When a breaker pole opens on a fault of up to 3 kA at 230 V, its arc is driven into a stack of eight of these parts, which must split and cool it. The stack stands between an arc horn and a runner 16.8 mm apart, in a chamber 13.2 mm long that is open toward the contacts, and is held by two insulating cheeks, 0.8 mm thick and 12.8 mm apart, with slots 4.96 mm long at a pitch of 2 mm. With 32 in a product, 960,000 are needed a year.

Steel draws an arc toward itself, as the arc's magnetic field closes through it; copper or brass would not. So the part is a flat DC01 blank, 13 x 12.8 mm, cheap enough to be needed nearly a million times a year, with 3 µm of nickel against rust.

At 1 mm thick and a pitch of 2 mm, eight plates leave gaps of 1 mm between them and 0.9 mm to horn and runner. The arc becomes nine short ones, each with its own voltage drop of roughly 20 V, about 180 V for the pole.

The edge toward the contacts has a tapered notch 4 mm deep, 7 mm wide at the mouth, narrowing to 3.7 mm at its flat floor, the edge of the crossbar that joins the tabs. It pulls the arc to the middle, away from the cheeks. A tab on each side, 5 mm wide and 0.8 long, presses into the cheek's slot, so the stack holds together while it is loaded. Apart from the tabs and the notch's floor, corners are rounded to 0.5 mm.

The part in OpenSCAD (millimetres):

```openscad
// Arc plate.

$fn = 96;

CHUTE_L = 13;
CHUTE_W = 12.8;
ARC_T = 1;
CHEEK_T = 0.8;
CORNER_R = 0.5;

// The chute's outline, with a tapered notch in its +x end.
module chute() {
    polygon([
        [-CHUTE_L / 2, -CHUTE_W / 2],
        [CHUTE_L / 2, -CHUTE_W / 2],
        [CHUTE_L / 2, -3.5],
        [0, -0.8],
        [0, 0.8],
        [CHUTE_L / 2, 3.5],
        [CHUTE_L / 2, CHUTE_W / 2],
        [-CHUTE_L / 2, CHUTE_W / 2]
    ]);
}

module plan() {
    offset(r = CORNER_R) offset(delta = -CORNER_R) chute();
    // The crossbar also fills the inner end of the notch.
    square([5, CHUTE_W + 2 * CHEEK_T], center = true);
}

linear_extrude(height = ARC_T, center = true) plan();
```
